Design the piston for a tandem air cylinder, bore 63 mm, 10 bar. Two alike work in line, 100 a year.

Datum: the rear face. A rod screws in from the front: M12 x 1.25 stud 16 mm long, with a 12.5 mm pilot over its first 3 mm; its shoulder, 20 or 16 mm wide, lies 17.5 mm ahead of the datum. On one of the two, a hollow 16 mm rod pushes on the middle of the rear face with about 3,000 N. Air comes through its 6 mm bore and must spread over the face. This rod is screwed into the other piston, and its bore takes the air in through that piston's rear face.

The piston stops on elastic pads, 42 x 28 mm, at both ends. Air also has to get past the rear pad. Inside the front pad is a 25 mm wide recess, 7 mm deep from the pad's face; the pad can give 1 mm.

To be carried: a double-lip seal 63 x 53 x 3, a guide ring 63 x 60 x 4 and a ring magnet 57 x 45 x 4.

Seal, guide ring and magnet fit into a disc 12 mm thick if the magnet sits in the front face, inside the guide ring's groove. The rod needs more length than that, so a 24 mm hub runs 5.5 mm further forward. With the pad squeezed flat it still clears the recess's floor by 0.5 mm.

The disc is 62.5 mm wide. It stays 0.25 mm off the bore all round, and the guide ring does the running.

Two crossed grooves in the rear face, 4 mm wide and 3 mm deep, carry the air out from under the hollow rod. They are 48 mm long and so pass under the 42 mm pad too.

The hub's mouth has a 12.5 mm seat, 3.5 mm deep, that centres the rod; the thread only pulls. It runs right through, so that the hollow rod's bore is open to the rear. Anaerobic sealant locks the thread and keeps the air from passing the piston along it.

I turn it from 6061 bar, which keeps the moving mass low, and mill the grooves in its faces.

The part in CadQuery (millimetres):

```python
"""Piston. z = 0 is the rear face."""

import cadquery as cq

EDGE = 0.5  # chamfer of the hub's front rim
BORE = 63
SPIGOT_EDGE = 0.3
PISTON_D, PISTON_T, HUB_D, HUB_L = 62.5, 12, 24, 5.5
SEAL_GROOVE_D, SEAL_GROOVE_W, SEAL_GROOVE_AT = 53, 3.4, 1.6
BAND_GROOVE_D, BAND_GROOVE_W, BAND_GROOVE_AT = 60, 4.2, 6.4
MAGNET_OD, MAGNET_ID, MAGNET_T, MAGNET_PLAY = 57, 45, 4, 0.1
AIR_GROOVE_W, AIR_GROOVE_DEPTH, AIR_GROOVE_L = 4, 3, 48
STUD_D = 12
STUD_PILOT_D = 12.5
STUD_PILOT_SEAT = 3.5

PILOT_SEAT = [(STUD_PILOT_D / 2 + SPIGOT_EDGE, 0), (STUD_PILOT_D / 2, SPIGOT_EDGE), (STUD_PILOT_D / 2, STUD_PILOT_SEAT)]  # from the hub's face inward


def ring(z, outer_d, inner_d, height):
    """A ring from z, upward or (height < 0) downward."""
    return cq.Workplane("XY", origin=(0, 0, z)).circle(outer_d / 2).circle(inner_d / 2).extrude(height)


r, e, hub = PISTON_D / 2, SPIGOT_EDGE, -PISTON_T - HUB_L
piston = (
    cq.Workplane("XZ")
    .polyline([
        (STUD_D / 2, 0), (r - e, 0), (r, -e), (r, e - PISTON_T), (r - e, -PISTON_T),
        (HUB_D / 2, -PISTON_T), (HUB_D / 2, hub + EDGE), (HUB_D / 2 - EDGE, hub),
        *[(x, hub + z) for x, z in PILOT_SEAT], (STUD_D / 2, hub + STUD_PILOT_SEAT),
    ])
    .close()
    .revolve(360, (0, 0, 0), (0, 1, 0))
)
for d, w, at in ((SEAL_GROOVE_D, SEAL_GROOVE_W, SEAL_GROOVE_AT), (BAND_GROOVE_D, BAND_GROOVE_W, BAND_GROOVE_AT)):
    piston = piston.cut(ring(-at, 2 * BORE, d, -w))
piston = piston.cut(ring(-PISTON_T, MAGNET_OD + MAGNET_PLAY, MAGNET_ID - MAGNET_PLAY, MAGNET_T + MAGNET_PLAY))
for angle in (0, 90):  # cross grooves lead the air past the cushion pad and the hollow rod's tip
    piston = piston.cut(cq.Workplane("XY").slot2D(AIR_GROOVE_L, AIR_GROOVE_W, angle).extrude(-AIR_GROOVE_DEPTH))

result = piston
```
